Your part is the piston of a double-acting air cylinder: 25 mm bore, 10 bar, 0.8 m/s. Sizes are in mm.

The caps stand 41 apart and the stroke is 25, so piston and end pads together measure 16. Each pad stands 1.5 proud; its body is 16.9 across, and it has a foot 17.9 across and 0.75 thick, 1.6 below the piston face.

From the rod side it carries a split wear ring (24.8 x 22 x 2.4), a seal (25 x 18 x 2.25) and a split magnet ring (24.4 x 20 x 3).

The rod is 9.92 across with an M5 thread in its end, which lies 5.5 behind the piston's front face. A 10 x 1.5 O-ring seals it. An M5 x 16 socket screw comes from the rear, with a spring washer 1.6 thick on a plain washer 10 across and 1 thick. Its head, 8.5 across and 5 high, enters a pocket in the rear cap, 11 across and 4 deep. Stops load the piston with 1,600 N. We build 4,000 a year.

Ring widths fill the length exactly. The grooves are 2.65, 2.5 and 3.15 mm wide, with 1 mm lands between them and 1.35 mm at each end: 13 mm in all, which is what the pads leave.

The piston is 24.4 mm across, 0.3 mm clear of the bore all round, so only the wear ring and seal touch it. It is turned from 6061-T6 bar. The rod seat and all three grooves are cut in one chucking, so the rings run true to the rod.

The rod enters a 10 mm seat to 5.5 mm depth, past an inner groove for the O-ring. From the rear, a 10.5 mm counterbore, 4 mm deep, takes the washer. A 3.5 mm web remains between them, clamped by the screw. The screw's head stands 3.6 mm out of the rear face, 2.1 mm past the pad; the cap's pocket leaves it 1.9 mm, and still 0.4 mm with the pad squeezed flat.

Each face has a 17 mm recess, undercut to 18 mm at its floor, so the pads snap in without glue.

The model, in CadQuery:

```python
"""Piston."""

import cadquery as cq

EDGE_BREAK = 0.3
ROD_D = 10
CORD_GROOVE_W = 2
CORD_GROOVE_DEPTH = 1.2
PISTON_SEAL_D = 18
PISTON_SEAL_GROOVE_W = 2.5
MAGNET_BORE = 20
MAGNET_GROOVE_W = 3.15
PISTON_D, PISTON_L = 24.4, 13  # only its wear ring and seal touch the bore
PISTON_END_LAND, PISTON_LAND = 1.35, 1
PISTON_SEAT_DEPTH, PISTON_O_RING_DEPTH = 5.5, 2.5
PISTON_HOLE_D, PISTON_CBORE_D, PISTON_CBORE_DEPTH = 5.5, 10.5, 4
WEAR_BORE = 22
WEAR_GROOVE_W = 2.65
PAD_SEAT_D, PAD_SEAT_DEPTH, PAD_GROOVE_D, PAD_GROOVE_W = 17, 1.6, 18, 0.8
WEAR_AT = PISTON_END_LAND
SEAL_AT = WEAR_AT + WEAR_GROOVE_W + PISTON_LAND
MAGNET_AT = SEAL_AT + PISTON_SEAL_GROOVE_W + PISTON_LAND
PISTON_GROOVES = [(WEAR_AT, WEAR_GROOVE_W, WEAR_BORE), (SEAL_AT, PISTON_SEAL_GROOVE_W, PISTON_SEAL_D), (MAGNET_AT, MAGNET_GROOVE_W, MAGNET_BORE)]


def flat_hole(d, depth, lead=0):
    """A flat-bottomed hole, with a 45 degree lead-in."""
    hole = cq.Workplane("XY").circle(d / 2).extrude(-depth)
    if lead:
        hole = hole.union(cq.Solid.makeCone(d / 2 + lead, d / 2, lead, dir=cq.Vector(0, 0, -1)))
    return hole


def inner_groove(d, depth, width):
    return cq.Workplane("XY", origin=(0, 0, -depth)).circle(d / 2).extrude(-width)


piston = cq.Workplane("XY").circle(PISTON_D / 2).extrude(-PISTON_L).edges("%CIRCLE").chamfer(EDGE_BREAK)

# grooves for wear ring, seal and magnet
for depth, width, root in PISTON_GROOVES:
    piston = piston.cut(
        cq.Workplane("XY", origin=(0, 0, -depth)).circle(PISTON_D).circle(root / 2).extrude(-width)
    )

# undercut seats for the pads
pad_seat = flat_hole(PAD_SEAT_D, PAD_SEAT_DEPTH, EDGE_BREAK).union(
    inner_groove(PAD_GROOVE_D, PAD_SEAT_DEPTH - PAD_GROOVE_W, PAD_GROOVE_W)
)
piston = piston.cut(pad_seat).cut(pad_seat.mirror("XY", (0, 0, -PISTON_L / 2)))

rod_seat = flat_hole(ROD_D, PISTON_SEAT_DEPTH - PAD_SEAT_DEPTH, EDGE_BREAK)
cbore = cq.Workplane("XY", origin=(0, 0, -PISTON_L)).circle(PISTON_CBORE_D / 2).extrude(PISTON_CBORE_DEPTH)
piston = (
    piston.cut(rod_seat.translate((0, 0, -PAD_SEAT_DEPTH)))
    .cut(inner_groove(ROD_D + 2 * CORD_GROOVE_DEPTH, PISTON_O_RING_DEPTH, CORD_GROOVE_W))
    .cut(flat_hole(PISTON_HOLE_D, PISTON_L))
    .cut(cbore)
)

result = piston
```
